The still half of an optical encoder carries a spindle that turns at up to 5000 rpm in two bearings, 12 x 21 x 5 mm, preloaded with 10 N, and must hold a receiver with its glass mask 0.3 mm from the spindle's glass disc. From the face of the leaf spring that keeps it from turning, the bearings lie at 2.7 to 7.7 and 8 to 13 mm, a 22 mm hub flange and the 37 mm disc at 14 to 16.5, and the 50 mm circuit board at 19, held at radius 22 (60°, 180°, 300°); a lamp in a TO-46 can of 4.7 mm shines at the disc from radius 16 at 0°, seated at 8 mm, and its two legs, 2.54 mm apart, pass the disc's edge to the board at radius 21.2. The spring is screwed on at 18.5 mm from the axis at 90° and 270° and must flex freely elsewhere, inside a cover of 67 mm bore; 20,000 bodies a year.

A cup with a central hub and several bosses is a die casting, in A380. Accuracy matters only at the bearings and the board's face, so these are turned in one chucking, which keeps the board square to the spindle.

Both bearings share one bore of 21.02 mm, so they are in line. The 0.012 mm gap round them is for adhesive: a press fit would squeeze the thin rings and upset the preload. A step to 18 mm stops the front outer ring.

The cup is 50 mm across and 19 high, with a 2.5 mm floor. Three bosses joined to its wall take M2 screws for the board, and a round seat holds the lamp 8 mm up. A TO-46 can stands on a flange of up to 5.84 mm and its legs leave through the base, so a closed recess of 4.8 mm, made to fit the can, would be 1 mm too narrow and leave the legs no way out. The recess is therefore 5.9 mm wide in a boss of 9, with a slot for the legs, 4 mm wide and 3 deep below the seat, from 1 mm inside the lamp's axis out through the boss's side. Of the hub's 2.5 mm wall the recess takes up to 0.14 mm. The flange also has a tab, up to 1.2 mm long, at 45° to the line of the legs; so the recess's rim is cut down to the seat from 1 mm outside the lamp's axis outward, and the lamp is set with its tab on that side. The rim that is left still reaches more than halfway round the flange and centres it. In front, two pads stand 1.5 mm proud, so the spring touches only there and can flex. Their M2.5 threads run up into bosses behind the floor.

CAD program (CadQuery, mm):

```python
"""Encoder body."""

import math
import cadquery as cq

DRAFT = 1
CORE_DRAFT = 2
ROOT_R = 0.6
STOCK = 0.5
ENCODER_BEARING = (12, 21, 5, 14.9)  # 6801
PAD = (18.5, 6, 1.5)  # radius of its place, diameter, height
ENCODER_D = 50
ENCODER_HEIGHT = 19
ENCODER_WALL = 2.5
ENCODER_HUB_R = 13
ENCODER_SEAT_Z = 2.7
PRELOAD_GAP = 0.3  # between the bearings: the front inner ring is bonded last, pushed toward the other with 10 N
ENCODER_THROAT_D = 18
BOND_GAP = 0.012  # both bearings are bonded under their preload, with the disc set 0.3 from the mask
BOARD_SCREW_R = 22
TRACK_R = 16
LAMP = (4.7, 8, 21.2, 2.54)  # diameter, height of its seat, radius and pitch of its legs
LAMP_SEAT = (5.9, 9, 4, 3)  # diameters of the recess, for a flange of up to 5.84, and of its boss; width and depth of the legs' slot


def polar(radius, angle):
    return radius * math.cos(math.radians(angle)), radius * math.sin(math.radians(angle))


def lean(depth, angle=DRAFT):
    return depth * math.tan(math.radians(angle))


PADS = [(0, PAD[0]), (0, -PAD[0])]
BOARD_SCREWS = [polar(BOARD_SCREW_R, 60 + 120 * k) for k in range(3)]
TAP_DRILL = {2: 1.6, 2.5: 2.05, 3: 2.5, 4: 3.3, 6: 5}


def turned(points):
    """Half a section through (radius, z), revolved about Z."""
    return cq.Workplane("XZ").polyline(points).close().revolve(360, (0, 0, 0), (0, 1, 0))


def on_both(edge, first, second):
    """Whether an edge runs where two shapes meet."""
    middle = cq.Vertex.makeVertex(*edge.positionAt(0.5).toTuple())
    return middle.distance(first) < 1e-3 and middle.distance(second) < 1e-3


def drill_depth(d, depth):
    """A blind thread is drilled three pitches deeper than it is tapped."""
    return depth + 3 * (d - TAP_DRILL[d])


def tapped_hole(d, depth):
    """A blind tapped hole, from z = 0 downward, ending in the drill's point."""
    core, floor = TAP_DRILL[d] / 2, -drill_depth(d, depth)
    return turned([(0, 0), (d / 2, 0), (d / 2, -depth), (core, -depth), (core, floor), (0, floor - lean(core, 20))])


ENCODER_SEAT_END = ENCODER_SEAT_Z + 2 * ENCODER_BEARING[2] + PRELOAD_GAP
ENCODER_SEAT_R = ENCODER_BEARING[1] / 2 + BOND_GAP
ENCODER_BORE = [(ENCODER_SEAT_R + 0.3, ENCODER_SEAT_END), (ENCODER_SEAT_R, ENCODER_SEAT_END - 0.3), (ENCODER_SEAT_R, ENCODER_SEAT_Z), (ENCODER_THROAT_D / 2, ENCODER_SEAT_Z), (ENCODER_THROAT_D / 2, PAD[2])]
BOARD_TAP_DEPTH = 5.2
PAD_TAP_DEPTH = 5.5


def encoder_body_casting():
    """Parted at the front of its floor."""
    face, floor, top, hub_top = PAD[2], PAD[2] + ENCODER_WALL, ENCODER_HEIGHT + STOCK, ENCODER_SEAT_END + STOCK
    rim, seat, throat, cored = ENCODER_D / 2, ENCODER_BEARING[1] / 2 - STOCK, ENCODER_THROAT_D / 2 - STOCK, ENCODER_SEAT_Z + PRELOAD_GAP + STOCK
    casting = turned([(throat, face), (rim, face), (rim - lean(top - face), top), (rim - ENCODER_WALL + 0.4, top), (rim - ENCODER_WALL - 0.1, floor), (ENCODER_HUB_R + 0.3, floor),
                      (ENCODER_HUB_R, hub_top), (seat + 0.2, hub_top), (seat - 0.2, cored), (throat + 0.1, cored)])
    casting = casting.edges("%CIRCLE").filter(lambda e: abs(e.Center().z - floor) < 0.01).fillet(0.8)

    # Pads and bosses for the leaf spring, bosses for the board, seat for the lamp
    for x, y in PADS:
        casting = casting.union(cq.Workplane(obj=cq.Solid.makeCone(PAD[1] / 2 - lean(face, CORE_DRAFT), PAD[1] / 2, face, cq.Vector(x, y, 0))))
    for places, height in ((PADS, 6), (BOARD_SCREWS, top - floor + 1)):
        r, reach = 3.2, math.hypot(*places[0])
        corner, inner, outer = r - 0.2, reach - r, rim - 0.8
        boss = (
            cq.Workplane("XY", origin=(0, 0, floor - 1))
            .moveTo(inner + corner, -r)
            .lineTo(outer, -r)
            .lineTo(outer, r)
            .lineTo(inner + corner, r)
            .tangentArcPoint((inner, r - corner), relative=False)
            .lineTo(inner, corner - r)
            .tangentArcPoint((inner + corner, -r), relative=False)
            .close()
            .extrude(height, taper=CORE_DRAFT)
        )
        bosses = cq.Workplane("XY")
        for x, y in places:
            bosses = bosses.union(boss.rotate((0, 0, 0), (0, 0, 1), math.degrees(math.atan2(y, x))))
        shell, added = casting.val(), bosses.val()
        casting = casting.union(bosses).edges().filter(lambda e: on_both(e, shell, added)).fillet(ROOT_R)

    recess, boss, slot, depth = LAMP_SEAT
    casting = casting.union(cq.Workplane("XY", origin=(TRACK_R, 0, floor - 1)).circle(boss / 2).extrude(LAMP[1] - floor + 2, taper=CORE_DRAFT))
    casting = casting.cut(cq.Workplane(obj=cq.Solid.makeCone(recess / 2, recess / 2 + lean(ENCODER_SEAT_END, CORE_DRAFT), ENCODER_SEAT_END, cq.Vector(TRACK_R, 0, LAMP[1]))))
    # Outward, the rim is cut down to the seat for the flange's tab, and a slot lets the legs out
    for start, width, below in ((1, boss, 0), (-1, slot, depth)):
        length, height = boss / 2 - start, below + 2
        spread = 2 * lean(height, CORE_DRAFT)
        casting = casting.cut(
            cq.Workplane("XY", origin=(TRACK_R + start + length / 2, 0, LAMP[1] - below))
            .rect(length, width)
            .workplane(offset=height)
            .rect(length + spread, width + spread)
            .loft(ruled=True)
        )
    return casting


clear, top = ENCODER_HUB_R + 1, ENCODER_HEIGHT
body = encoder_body_casting().cut(
    turned([(0, 0), (0, top + 1), (ENCODER_D, top + 1), (ENCODER_D, top), (clear, top), (clear, ENCODER_SEAT_END), *ENCODER_BORE, (ENCODER_THROAT_D / 2, 0)])
)
for x, y in BOARD_SCREWS:
    body = body.cut(tapped_hole(2, BOARD_TAP_DEPTH).translate((x, y, top)))
for x, y in PADS:
    body = body.cut(tapped_hole(2.5, PAD_TAP_DEPTH).rotate((0, 0, 0), (1, 0, 0), 180).translate((x, y, 0)))

result = body
```
